A sealed reducer unit sits in the 128 mm round neck of a robot's elbow and carries the whole forearm; this part holds it in. Distances count forward from the neck's front face. The unit's fixed flange, 110 mm across and 26 mm thick, stands 2 mm proud of that face, and it has twelve M4 clearance holes on a 102 mm circle, with 12 mm deep threads behind them in the neck. Its output, 85 mm across, turns inside the flange and projects further. A 128 mm collar on the output turns with its rear face at 12 mm. The joint sees about 80 N m of bending from the forearm and load and 80 N m of peak roll torque. Dust and spatter reach it. Annual quantity: 800.

The retainer must press on the flange and nowhere else. So its rear recess, 110.15 mm across, is 1.8 mm deep while the flange stands out by 2. A gap of 0.2 mm to the neck remains, and all the screw force goes into the flange.

The load is small: 80 N m of bending adds 4 × 80 / (12 × 0.102) = 260 N to the worst screw. Aluminium 6061-T6 is ample. A ring with one stepped face is a turning job, then drilled and painted.

It is 128 mm outside to continue the neck, and its front face lies 10 mm ahead of the neck, 2 mm short of the turning collar. The 86 mm bore clears the output by 0.5 mm all round.

The M4 heads sink 4.5 mm deep, so nothing touches the collar; 3.5 mm of metal stays under them. M4 × 40 screws then reach 10.5 mm into the neck.

CAD program (build123d, mm):

```python
"""Roll retainer. z runs rearward along the roll axis, and the neck's front face lies at z = -196."""

import math
from build123d import *

WIDE_PLAY = 0.15
CLEAR = {3: 3.4, 4: 4.5, 5: 5.5, 6: 6.6, 8: 9, 10: 11, 16: 18}
HEAD_ROOM = {3: 6.5, 4: 8, 5: 10, 6: 11, 8: 14, 10: 18}
X, Y, Z = Vector(1, 0, 0), Vector(0, 1, 0), Vector(0, 0, 1)
ROLL_D = 128
NECK_FRONT = -196
RETAINER_THICK = 10
UNIT_FLANGE = (110, -198, -172)
UNIT_OUTPUT = (85, -212, -176)
UNIT_FLANGE_SCREWS = (102, 12)


def frame(at, z=Z, x=None, spin=0):
    """A place with its z along a direction."""
    z = Vector(z).normalized()
    return Plane(at, x_dir=x or (Y if abs(z.X) > 0.9 else X), z_dir=z).location * Rot(0, 0, spin)


def moved(place, *point):
    return (place * Pos(*point)).position


def ring_of(pcd, count, centre=(0, 0, 0), normal=Z, start=0):
    """Points of a bolt circle."""
    return [moved(frame(centre, normal, spin=start + 360 * k / count), pcd / 2, 0, 0) for k in range(count)]


def section(points, edge=0.5):
    """Half section through (diameter, z) points, counter-clockwise. Outside corners are broken by edge, or by a third number."""
    flat, out = [Vector(p[0] / 2, 0, p[1]) for p in points], []
    for k, here in enumerate(flat):
        back, on = flat[k - 1] - here, flat[(k + 1) % len(flat)] - here
        outside = here.X > 0 and back.cross(on).Y > 0 and abs(back.dot(on)) < 1e-6
        size = points[k][2] if len(points[k]) > 2 else min(edge, math.floor(min(back.length, on.length) / 0.3) / 10) * outside
        out += [here + back.normalized() * size, here + on.normalized() * size] if size else [here]
    return Face(Wire.make_polygon(out))


def outline(points, plane=Plane.XY):
    """A polygon through (u, v, corner radius) points."""
    flat, arcs = [Vector(p[0], p[1]) for p in points], []
    for k, here in enumerate(flat):
        back, on = (flat[k - 1] - here).normalized(), (flat[(k + 1) % len(flat)] - here).normalized()
        r, half = points[k][2] if len(points[k]) > 2 else 0, math.radians(back.get_angle(on)) / 2
        arcs.append((here + back * (r / math.tan(half)), here + (back + on).normalized() * (r / math.sin(half) - r), here + on * (r / math.tan(half))) if r else (here,) * 3)
    return joined(arcs, plane)


def joined(arcs, plane):
    edges = []
    for (a, b, c), following in zip(arcs, arcs[1:] + arcs[:1]):
        edges += [Edge.make_three_point_arc(a, b, c)] if (a - c).length > 1e-6 else []
        edges += [Edge.make_line(c, following[0])] if (c - following[0]).length > 1e-6 else []
    return Face(Wire(edges)).transform_shape(plane.reverse_transform)


def oblong(u0, u1, v0, v1, r=0, plane=Plane.XY):
    return outline([(u0, v0, r), (u1, v0, r), (u1, v1, r), (u0, v1, r)], plane)


def plain(points, along, d, depth, head=0, sunk=0):
    """Through holes, counterbored if head is given."""
    return [dict(kind="hole", at=Vector(p), along=along, d=d, depth=depth, head=head, sunk=sunk) for p in points]


def clear(points, along, m, depth, sunk=0):
    return plain(points, along, CLEAR[m], depth, HEAD_ROOM[m] if sunk else 0, sunk)


def cutter(cut):
    """What one feature takes away."""
    if cut["kind"] in ("pocket", "flat"):
        sketch = oblong(-cut["long"] / 2, cut["long"] / 2, -cut["wide"] / 2, cut["wide"] / 2, cut["r"])
        return Solid.extrude(sketch, Z * cut["depth"]).moved(frame(cut["at"], cut["along"], cut["across"]))
    d, depth = cut["d"], cut["depth"]
    if cut["kind"] == "seat":
        lead, inner = 0.5 * cut["fit"], cut["spigot"]
        wall = [(d + 2 * lead, 0), (d, lead), (d, depth)] if lead and not inner else [(d, 0), (d, depth)]
        points = [(inner, 0), *wall, (inner, depth)]
    else:
        wide, deep = (cut["tap"], cut["tap_depth"]) if "tap" in cut else (cut["ream"], cut["ream_depth"]) if "ream" in cut else (d, depth)
        mouth = [(cut["head"], 0), (cut["head"], cut["sunk"]), (wide, cut["sunk"])] if cut["head"] else [(wide, 0)]
        end = [(d, deep), (d, depth), (0, depth + 0.3 * d)] if cut.get("blind") else [(0, depth)]
        points = [(0, 0), *mouth, (wide, deep), *end]
    return Solid.revolve(section(points, 0), 360, Axis.Z).moved(frame(cut["at"], cut["along"]))


def machine(cuts):
    """Faces and seats one after the other, then all holes."""
    for cut in cuts:
        if cut["kind"] != "hole":
            add(cutter(cut), mode=Mode.SUBTRACT)
    for way in dict.fromkeys(tuple(cut["along"]) for cut in cuts if cut["kind"] == "hole"):
        add([cutter(cut) for cut in cuts if cut["kind"] == "hole" and tuple(cut["along"]) == way], mode=Mode.SUBTRACT)


RETAINER_FACE = NECK_FRONT - RETAINER_THICK
RETAINER_CUTS = clear(ring_of(*UNIT_FLANGE_SCREWS, (0, 0, RETAINER_FACE)), Z, 4, UNIT_FLANGE[1] - RETAINER_FACE, 4.5)
RETAINER_SECTION = section([
    (UNIT_OUTPUT[0] + 1, RETAINER_FACE), (ROLL_D, RETAINER_FACE, 1), (ROLL_D, NECK_FRONT - 0.2), (UNIT_FLANGE[0] + WIDE_PLAY, NECK_FRONT - 0.2),
    (UNIT_FLANGE[0] + WIDE_PLAY, UNIT_FLANGE[1]), (UNIT_OUTPUT[0] + 1, UNIT_FLANGE[1])])  # short of the neck, so that the screws clamp the unit's flange

with BuildPart() as piece:
    revolve(RETAINER_SECTION, Axis.Z)
    machine(RETAINER_CUTS)

result = piece.part
```
